Please design a screen that keeps the field of a filter coil off the output conductor behind it. Heights are from the case's mounting face, depths from its front, in mm.

The coil carries about 9 kV peak at 3.2 MHz. It reaches back to depth 289 and spans heights 67 to 125. Behind, a grounded bracket begins at depth 344. The output's bolted joint sits behind that, at height 105. Keep 1 mm of air per kV.

The screen fixes to the two side panels, whose inner faces are 176 apart, by M4 screws from outside at depth 294 and heights 36 and 86 on each side. Cooling air flows rearward to a fan inlet between heights 196 and 316, so leave that path open. No mechanical load beyond its own weight. Air may reach 60 °C. We build 400 a year.

A flat wall across the case does the job, provided it is earthed at both ends. I use 2 mm 5052, laser cut, with one 20 mm flange bent forward at each end to meet the side panels. The eddy currents flow in a skin of under 0.1 mm at 3.2 MHz, so the thickness comes from the clinch nuts and not from the screening.

The wall stands from 20 to 130 mm high. That covers the whole coil and the joint behind, and leaves the air free to pass over the top to the fan. Its front face lies at 303 mm, 14 mm behind the coil, where 9 kV needs 9 mm.

Four M4 clinch nuts in the flanges take the screws from outside. The conversion coat conducts, so the flanges earth the wall through the panels.

CAD program (CadQuery, mm):

```python
"""Coil shield."""

import cadquery as cq

CLINCH = {3: (4.2, 6.3, 1.5), 4: (5.4, 7.9, 2), 5: (6.4, 8.7, 2)}  # hole, body, height
WIDTH = 180
T = 2  # all sheet is bent to an inner radius of its thickness
LIP, EDGE = 20, 11  # a flange and its screw line, from the outer corner
HALF, INNER = WIDTH / 2, WIDTH / 2 - T
SHIELD_Y, SHIELD_Z = 305, (20, 130)

SIDE_SHIELD = [(SHIELD_Y - EDGE, z) for z in (36, 86)]


def block(half_width, depth, radius):
    """A block from the flange ends toward +Y, with its two far upright edges rounded."""
    return (
        cq.Workplane("XY", origin=(0, SHIELD_Y - LIP, SHIELD_Z[0]))
        .box(2 * half_width, depth, SHIELD_Z[1] - SHIELD_Z[0], centered=(True, False, False))
        .edges("|Z and >Y")
        .fillet(radius)
    )


# A channel between the side panels, its flanges toward -Y
shield = block(INNER, LIP, 2 * T).cut(block(INNER - T, LIP - T, T))

# Clinch nut holes through both flanges
holes = (
    cq.Workplane("YZ")
    .pushPoints(SIDE_SHIELD)
    .circle(CLINCH[4][0] / 2)
    .extrude(HALF, both=True)
)

result = shield.cut(holes)
```
